Please design the housing that carries a small servo's gears and motor. We need 3,000 a year, for dry indoor use.

Datum: output axis, x toward the motor, z up from the case's back.
- Cover: 58 x 40 mm, x -20 to 38, meets the rim at z 25. Four M3 screws at x -16.9 and 34.9, y ±16.9; two 3 mm dowels at x -4.5, y ±17.1. Its tongue, 26.4 wide, fills an opening in the free end down to z 5.8.
- Output bush: 10 mm, 4.5 deep, flange seat at z 2.9.
- Gear pins, 3 mm: x 15.6, y ±7.05, seats at z 3.5.
- Small bush, 4.5 mm: x 25.6, y 10.1, seat at z 5.
- Motor: 231 g, face at x 38.5, axis z 8.5, pilot 13, two M3 holes 25 apart.
- Circuit board pillars, M3: x -11 and 29, y ±14, at z -2.

Peak loads: 750 N on the output bush, 970 N on a pin.

Pocket, bosses and thin walls at 3,000 a year point to die-cast A380, with the bearing seats then machined, and the rim and motor face cut back by 0.3 mm. Walls are 1.5 mm at the rim, 2 mm at the motor's end, and thicken downward, because the inside has 2° of draft and the outside 1°. The floor is 2.2 mm.

The opening for the tongue runs out to the rim, so the core draws it; only the motor opening needs a slide. The tongue's opening also lets a driver reach the upper motor screw. The motor's holes lie along z, because across the case the heads would run into the corner posts. The lower hole falls at z -4, so an ear on the back carries it. Both heads have milled seats 3 mm from the motor's face.

The output bush needs 4.5 mm of seat below z 2.9, so a hub stands 1.6 mm out of the back. Bosses 2 mm high give the pillars 4.2 mm of thread.

The part in CadQuery (millimetres):

```python
"""Gearcase."""

from math import acos, asin, atan2, cos, degrees, radians, sin, sqrt, tan

import cadquery as cq

CASE_L, CASE_W, CASE_H = 58, 40, 25
SHAFT_FROM_END = 20
CASE_X = CASE_L / 2 - SHAFT_FROM_END
CORNER_R, EDGE_R = 2.5, 0.8
DRAFT_OUT, DRAFT_IN, DRAFT_BOSS = 1, 2, 5
STOCK = 0.3  # cast on to the faces that are machined
WALL, MOTOR_WALL, FLOOR = 1.5, 2, 2.2  # walls at the rim
POST, POST_R, POCKET_R, FLOOR_R = 5.6, 2, 1.5, 0.6  # corner posts for the cover screws
SCREW_INSET = 3.1
WINDOW_W, WINDOW_Z = 27, 5.5  # a driver reaches the upper motor screw through this notch
PAD_W, PAD_H = 28, 0.5  # motor seat
MOTOR_X, MOTOR_Z = CASE_L - SHAFT_FROM_END + PAD_H, 8.5
HEAD_SEAT_X, HEAD_SEAT_W, RIB_W = MOTOR_X - 3, 6.4, 9  # milled seats for the motor screws' heads, the upper one on a rib
EAR_R, EAR_ROOT_W, EAR_DRAFT = 3.6, 18, 3  # carries the lower motor screw, behind the board
MOUNT_L, MOUNT_W = 40, 28  # pattern of the pillars, and of the M4 mounting holes in the cover
BOSS_D = 7
BOSS_H = 2
HUB_D, HUB_H = 23, 1.6  # a straight driver, up to 4.5 across, passes the hub to the lower motor screw
BUSH_BOSS_D, BUSH_BOSS_Z = 8, 5
DOWELS_AT, DOWEL_RIB_D = [(-4.5, y) for y in (-17.1, 17.1)], 5.4  # in ribs of the long walls, to either side of the output shaft
M3 = 3
M3_CORE = 2.5
M3_CLEAR = 3.4
POST_THREAD, POST_DRILL = 8, 10
LEAD_IN = 0.3
COVER_T = 2
MAIN_D = 10
MAIN_L = 5.5
MAIN_FLANGE_T = 1
MAIN_SEAT_BORE, MAIN_SEAT_L = MAIN_D - 0.02, MAIN_L - MAIN_FLANGE_T  # drawn 0.02 small to show the press fit; the real seat is bored 10 H7
MAIN_BOSS_D, MAIN_LEAD_IN = 16.5, 0.8  # the lead-in clears the bend under the flange
REAR_BOSS_Z = MAIN_SEAT_L - HUB_H
DOWEL_L = 8  # ISO 2338, as thick as the gear pins: pressed into the case, a slip fit in the cover
DOWEL_DEPTH = DOWEL_L - COVER_T
PIN_PRESS_BORE = 2.98
PIN_DRILL = 2.8
BUSH_SEAT_BORE, BUSH_SEAT_L, BUSH_DRILL = 4.48, 3.5, 4.3  # drawn 0.02 small to show the press fit; the real seat is reamed 4.5 H6
REAM_ROOM, DRILL_POINT = 0.6, 140  # drilled this much deeper than reamed
WORM_MODULE = 0.6
WORM_PITCH_D = 7
WORM_WHEEL_TEETH = 22
WORM_ANGLE = degrees(asin(WORM_MODULE / WORM_PITCH_D))  # 4.9 degrees: at rest, with a friction of 0.1 or more, it locks itself
WORM_WHEEL = dict(module=WORM_MODULE, teeth=WORM_WHEEL_TEETH, shift=0, helix=WORM_ANGLE)
PINION_TEETH = 12
SHIFT = 0.4
FIRST_PINION, FIRST_WHEEL = dict(module=0.4, teeth=PINION_TEETH, shift=SHIFT), dict(module=0.4, teeth=40, shift=-SHIFT)
SECOND_PINION, SECOND_WHEEL = dict(module=0.6, teeth=PINION_TEETH, shift=SHIFT), dict(module=0.6, teeth=35, shift=-SHIFT)
THIRD_PINION, OUTPUT_GEAR = dict(module=0.7, teeth=PINION_TEETH, shift=SHIFT), dict(module=0.7, teeth=37, shift=-SHIFT)
EDGE_BREAK = 0.2


def pitch_r(module, teeth, shift, helix=0):
    return module * teeth / 2 / cos(radians(helix))


def centres(pinion, wheel):
    return pitch_r(**pinion) + pitch_r(**wheel)


SPINDLE_Y = centres(SECOND_PINION, SECOND_WHEEL) / 2
SPINDLE_X = sqrt(centres(THIRD_PINION, OUTPUT_GEAR) ** 2 - SPINDLE_Y ** 2)
WORM_CENTRES = WORM_PITCH_D / 2 + pitch_r(**WORM_WHEEL)
FIRST_AT = (SPINDLE_X + sqrt(centres(FIRST_PINION, FIRST_WHEEL) ** 2 - (WORM_CENTRES - SPINDLE_Y) ** 2), WORM_CENTRES)
SECOND_AT, THIRD_AT = (SPINDLE_X, SPINDLE_Y), (SPINDLE_X, -SPINDLE_Y)
PINS_AT = [SECOND_AT, THIRD_AT]
MOUNTS_AT = [(CASE_X + i * MOUNT_L / 2, j * MOUNT_W / 2) for i in (-1, 1) for j in (-1, 1)]
SCREWS_AT = [(CASE_X + i * (CASE_L / 2 - SCREW_INSET), j * (CASE_W / 2 - SCREW_INSET)) for i in (-1, 1) for j in (-1, 1)]
PIN_BOSS_Z = 3.5
PILOT_D, PILOT_L = 13, 3.5
MOTOR_SCREW_PITCH = 25
PILOT_DEPTH = PILOT_L + 1


def revolved(points):
    """A round solid about Z from its (radius, z) outline."""
    return cq.Workplane("XZ").polyline(points).close().revolve(360, (0, 0, 0), (0, 1, 0))


def placed(body, places):
    """Copies of a body at each (x, y)."""
    return cq.Workplane("XY").pushPoints(places).eachpoint(lambda loc: body.val().moved(loc))


def boss(d, foot, top, root=0.5, crown=0.4):
    """A drafted boss that rises from a wall at z = foot to z = top, up or down, with a root fillet."""
    way, r = (1 if top > foot else -1), d / 2
    r_top, skirt = r - abs(top - foot) * tan(radians(DRAFT_BOSS)), r + root
    start = (0, foot - way / 2)
    half = (
        cq.Sketch()
        .polygon([start, (skirt, foot - way / 2), (skirt, foot), (r, foot), (r_top, top), (0, top), start])
        .vertices(cq.selectors.NearestToPointSelector((r, foot, 0)))
        .fillet(root)
        .reset()
        .vertices(cq.selectors.NearestToPointSelector((r_top, top, 0)))
        .fillet(crown)
    )
    return cq.Workplane("XZ").placeSketch(half).revolve(360, (0, 0, 0), (0, 1, 0))


def blind_hole(d, mouth, depth, way, drill=None, drill_depth=None, point=DRILL_POINT, lead_in=LEAD_IN):
    """A reamed, bored or tapped hole with its lead-in, and what its drill leaves below it."""
    points = [(0, -1), (d / 2 + lead_in, -1), (d / 2 + lead_in, 0), (d / 2, lead_in), (d / 2, depth)]
    if drill:
        points += [(drill / 2, depth), (drill / 2, drill_depth), (0, drill_depth + drill / 2 / tan(radians(point / 2)))]
    else:
        points += [(0, depth)]
    return revolved([(r, mouth + way * z) for r, z in points])


def core_pin(d, mouth, depth):
    """A tapered pin that cores a hole for the drill."""
    r, slope = d / 2 - STOCK / 2, tan(radians(DRAFT_IN * 1.5))
    return revolved([(0, mouth + 1), (r + slope, mouth + 1), (r - depth * slope, mouth - depth), (0, mouth - depth)])


PARTING_Z = CASE_H + STOCK


def drafted(plan, depth, draft):
    """Drawn down from the parting; plan(inset) is the outline, moved in by the inset."""
    foot = plan(depth * tan(radians(draft))).moved(cq.Location((0, 0, -depth)))
    return cq.Workplane("XY", origin=(0, 0, PARTING_Z)).placeSketch(plan(0), foot).loft(ruled=True)


def case_plan(inset):
    return (
        cq.Sketch()
        .push([(CASE_X, 0)])
        .rect(CASE_L - 2 * inset, CASE_W - 2 * inset)
        .reset()
        .vertices()
        .fillet(CORNER_R - inset)
    )


def case_outside():
    """The outside of the gearcase, up to the parting at its rim."""
    return (
        drafted(case_plan, PARTING_Z, DRAFT_OUT)
        .edges("<Z")
        .fillet(EDGE_R)
        .union(motor_pad(MOTOR_X + STOCK, -MOTOR_WALL))
        .union(motor_ear())
        .union(boss(HUB_D, 0, -HUB_H, root=0.8, crown=0.6))
        .union(placed(boss(BOSS_D, 0, -BOSS_H, root=1), MOUNTS_AT))
        .union(placed(boss(BOSS_D, 0, -BOSS_H, root=0.8, crown=0.8), PINS_AT))
    )


UPPER_SCREW_Z, LOWER_SCREW_Z = MOTOR_Z + MOTOR_SCREW_PITCH / 2, MOTOR_Z - MOTOR_SCREW_PITCH / 2


def motor_ear():
    """Stands on the case's back, flush with the motor seat"""
    # Across the motor axis: two flanks that run into a round about the lower screw
    tip = LOWER_SCREW_Z - EAR_R
    drop = EDGE_R - LOWER_SCREW_Z
    lean = atan2(drop, EAR_ROOT_W / 2) - acos(EAR_R / sqrt(drop ** 2 + EAR_ROOT_W ** 2 / 4))
    y, z = EAR_R * cos(lean), LOWER_SCREW_Z + EAR_R * sin(lean)
    ear = (
        cq.Workplane("YZ", origin=(MOTOR_X + STOCK, 0, 0))
        .moveTo(-y, z)
        .lineTo(-EAR_ROOT_W / 2, EDGE_R)
        .lineTo(EAR_ROOT_W / 2, EDGE_R)
        .lineTo(y, z)
        .threePointArc((0, tip), (-y, z))
        .close()
        .extrude(-3 * MOTOR_WALL)
    )
    root, far = (HEAD_SEAT_X + tip * tan(radians(EAR_DRAFT)), 0), HEAD_SEAT_X - 3 * MOTOR_WALL
    relief = (
        cq.Sketch()
        .polygon([root, (far, 0), (far, tip), (HEAD_SEAT_X, tip), root])
        .vertices(cq.selectors.NearestToPointSelector((*root, 0)))
        .fillet(FLOOR_R)
    )
    return ear.cut(cq.Workplane("XZ").placeSketch(relief).extrude(EAR_ROOT_W, both=True))


def motor_pad(x, length):
    """The drafted outline of the motor seat, drawn out along X."""
    foot = PAD_W / 2 - (PARTING_Z - EDGE_R) * tan(radians(DRAFT_OUT))
    return (
        cq.Workplane("YZ", origin=(x, 0, 0))
        .polyline([(-foot, EDGE_R), (foot, EDGE_R), (PAD_W / 2, PARTING_Z), (-PAD_W / 2, PARTING_Z)])
        .close()
        .extrude(length)
    )


def room_plan(inset):
    """The walls, with the corner posts and the dowel ribs."""
    corners = [(CASE_X + i * CASE_L / 2, j * CASE_W / 2) for i in (-1, 1) for j in (-1, 1)]
    # Turned so that each circle starts inside the wall
    ribs = [cq.Location((x, y, 0), (0, 0, 1), 90 if y > 0 else -90) for x, y in DOWELS_AT]
    return (
        cq.Sketch()
        .push([(CASE_X - (MOTOR_WALL - WALL) / 2, 0)])
        .rect(CASE_L - WALL - MOTOR_WALL - 2 * inset, CASE_W - 2 * WALL - 2 * inset)
        .reset()
        .push(corners)
        .rect(2 * (POST + inset), 2 * (POST + inset), mode="s")
        .reset()
        .vertices("not (<X or >X or <Y or >Y)")
        .fillet(POST_R + inset)
        .reset()
        .push(ribs)
        .circle(DOWEL_RIB_D / 2 + inset, mode="s")
        .reset()
        .vertices("<X or >X or <Y or >Y")
        .fillet(POCKET_R - inset)
    )


def window_plan(inset):
    return cq.Sketch().push([(-SHAFT_FROM_END, 0)]).rect(2 * POST - 2 * inset, WINDOW_W - 2 * inset).reset()


def rib_plan(inset):
    length = 3 * MOTOR_WALL
    return (
        cq.Sketch()
        .push([(HEAD_SEAT_X - EDGE_BREAK / 2 + length / 2, 0)])
        .rect(length - 2 * inset, RIB_W - 2 * inset)
        .reset()
        .vertices()
        .fillet(POST_R - inset)
    )


def case_room():
    """The room inside the gearcase, with its posts, bosses and window."""
    return (
        drafted(room_plan, PARTING_Z - FLOOR, DRAFT_IN)
        .edges("<Z")
        .fillet(FLOOR_R)
        .union(drafted(window_plan, PARTING_Z - WINDOW_Z, DRAFT_OUT * 1.5))
        .cut(boss(MAIN_BOSS_D, FLOOR, REAR_BOSS_Z + STOCK))
        .cut(placed(boss(BOSS_D, FLOOR, PIN_BOSS_Z + STOCK), PINS_AT))
        .cut(placed(boss(BUSH_BOSS_D, FLOOR, BUSH_BOSS_Z + STOCK), [FIRST_AT]))
        .cut(drafted(rib_plan, PARTING_Z, -DRAFT_IN))
        .union(placed(core_pin(M3_CORE, FLOOR, FLOOR + BOSS_H - 1), MOUNTS_AT))
    )


def case_casting():
    return case_outside().cut(case_room())


def make_gearcase():
    # Rim and motor seat, milled flat
    kept = (
        cq.Workplane("XY")
        .box(2 * CASE_L, 2 * CASE_W, 2 * CASE_H, centered=(False, True, False))
        .translate((MOTOR_X - 2 * CASE_L, 0, -CASE_H))
    )
    case = case_casting().intersect(kept)
    # Spindle seats
    for places, z, d in ((PINS_AT, PIN_BOSS_Z, BUSH_BOSS_D), ([FIRST_AT], BUSH_BOSS_Z, BUSH_BOSS_D), ([(0, 0)], REAR_BOSS_Z, MAIN_BOSS_D)):
        case = case.cut(cq.Workplane("XY", origin=(0, 0, z)).pushPoints(places).circle(d / 2).extrude(2 * STOCK))
    case = case.cut(blind_hole(MAIN_SEAT_BORE, REAR_BOSS_Z, MAIN_L, -1, lead_in=MAIN_LEAD_IN))
    case = case.cut(placed(blind_hole(PIN_PRESS_BORE, PIN_BOSS_Z, PIN_BOSS_Z, -1, PIN_DRILL, PIN_BOSS_Z + REAM_ROOM), PINS_AT))
    case = case.cut(placed(blind_hole(BUSH_SEAT_BORE, BUSH_BOSS_Z, BUSH_SEAT_L, -1, BUSH_DRILL, BUSH_SEAT_L + REAM_ROOM, 180), [FIRST_AT]))
    # Dowels for the cover
    case = case.cut(placed(blind_hole(PIN_PRESS_BORE, CASE_H, DOWEL_DEPTH, -1, PIN_DRILL, DOWEL_DEPTH + REAM_ROOM, lead_in=EDGE_BREAK), DOWELS_AT))
    # Threads for the cover screws and the pillars
    case = case.cut(placed(blind_hole(M3, CASE_H, POST_THREAD, -1, M3_CORE, POST_DRILL, lead_in=0.1), SCREWS_AT))
    case = case.cut(placed(blind_hole(M3, -BOSS_H, BOSS_H + FLOOR, 1, lead_in=0.1), MOUNTS_AT))
    # Motor pilot and screw holes
    case = case.cut(blind_hole(PILOT_D, 0, PILOT_DEPTH, -1).rotate((0, 0, 0), (0, 1, 0), 90).translate((MOTOR_X, 0, MOTOR_Z)))
    case = case.cut(
        cq.Workplane("YZ", origin=(MOTOR_X, 0, 0))
        .pushPoints([(0, LOWER_SCREW_Z), (0, UPPER_SCREW_Z)])
        .circle(M3_CLEAR / 2)
        .extrude(-PILOT_DEPTH)
    )
    head_seat = cq.Workplane("XY").box(MOTOR_WALL, EAR_ROOT_W, 2 * HEAD_SEAT_W, centered=(False, True, False))
    for z in (UPPER_SCREW_Z - HEAD_SEAT_W / 2, LOWER_SCREW_Z + HEAD_SEAT_W / 2 - 2 * HEAD_SEAT_W):
        case = case.cut(head_seat.translate((HEAD_SEAT_X - MOTOR_WALL, 0, z)))
    return case


result = make_gearcase()
```
